This piece holds a crawler's travel motor at the rear of its track frame. Taking the motor's axis as datum, the frame's end face stands 200 mm ahead and runs from 125 mm below to 103 mm above; the motor has a 190 mm spigot, a 270 mm flange and nine M12 threads at 115 mm radius. It turns with up to 3,200 N m, and the track pulls toward the frame with up to 33 kN, 82 mm to one side of this piece's middle. Mud and stones pack around it. Yearly need: 120.

The track pulls beside the plate, so sideways bending decides the thickness, not the motor's torque. At the frame 33 kN × 82 mm gives 2.7 kN m. The welded edge is 208 mm high, which leaves 10 mm of end face above and below it for the weld. In 25 mm S355 its section modulus is 208 × 25² / 6 = 21,700 mm³, and the stress is 125 MPa.

From that edge the outline runs in tangents to a round end of 145 mm radius, 10 mm outside the motor's flange. Outside each bolt hole 23 mm of steel remains, and 13 mm inside it.

Laser cutting makes everything in one pass: the outline, the 190.5 mm opening that lets the spigot in, and nine 13.5 mm holes. The torque loads each bolt place with 3,200 / (9 × 0.115) = 3.1 kN.

CAD program (CadQuery, mm):

```python
"""Drive plate."""

import math
import cadquery as cq

SPROCKET_X = -50
WHEEL_Y = 225
FRAME_X = (170, 1610)
FRAME_Y = (100, 328)
FRAME_END_T = 20
DRIVE_PLATE_Z = (-95, -70)
DRIVE_SPIGOT = 190
DRIVE_BOLT_R = 115
DRIVE_BOLTS = 9
CLEAR = {3: 3.4, 4: 4.5, 5: 5.5, 6: 6.6, 8: 9, 10: 11, 12: 13.5, 16: 17.5, 20: 22}  # ISO 273 clearance holes


def polar(r, angle, at=(0, 0)):
    return (at[0] + r * math.cos(math.radians(angle)), at[1] + r * math.sin(math.radians(angle)))


def bearing_to(a, b):
    return math.degrees(math.atan2(b[1] - a[1], b[0] - a[0]))


def tangent(point, centre, r, hand):
    """Where a line from a point touches a circle; hand 1 passes it on the left."""
    return polar(r, bearing_to(centre, point) - hand * math.degrees(math.acos(r / math.dist(point, centre))), centre)


def lug(left, right, centre, r):
    """An ear from a base line to a round end."""
    base = ((left[0] + right[0]) / 2, (left[1] + right[1]) / 2)
    far = polar(r, bearing_to(base, centre), centre)
    return (
        cq.Workplane("XY")
        .moveTo(*left)
        .lineTo(*tangent(left, centre, r, 1))
        .threePointArc(far, tangent(right, centre, r, -1))
        .lineTo(*right)
        .close()
    )


reach, low, top = FRAME_X[0] - FRAME_END_T - SPROCKET_X, FRAME_Y[0] - WHEEL_Y + 10, FRAME_Y[1] - WHEEL_Y - 10
plate = (
    lug((reach, low), (reach, top), (0, 0), 145)
    .moveTo(0, 0)
    .circle((DRIVE_SPIGOT + 0.5) / 2)
    .polarArray(DRIVE_BOLT_R, 0, 360, DRIVE_BOLTS)
    .circle(CLEAR[12] / 2)
    .extrude((DRIVE_PLATE_Z[1] - DRIVE_PLATE_Z[0]) / 2, both=True)
)

result = plate
```
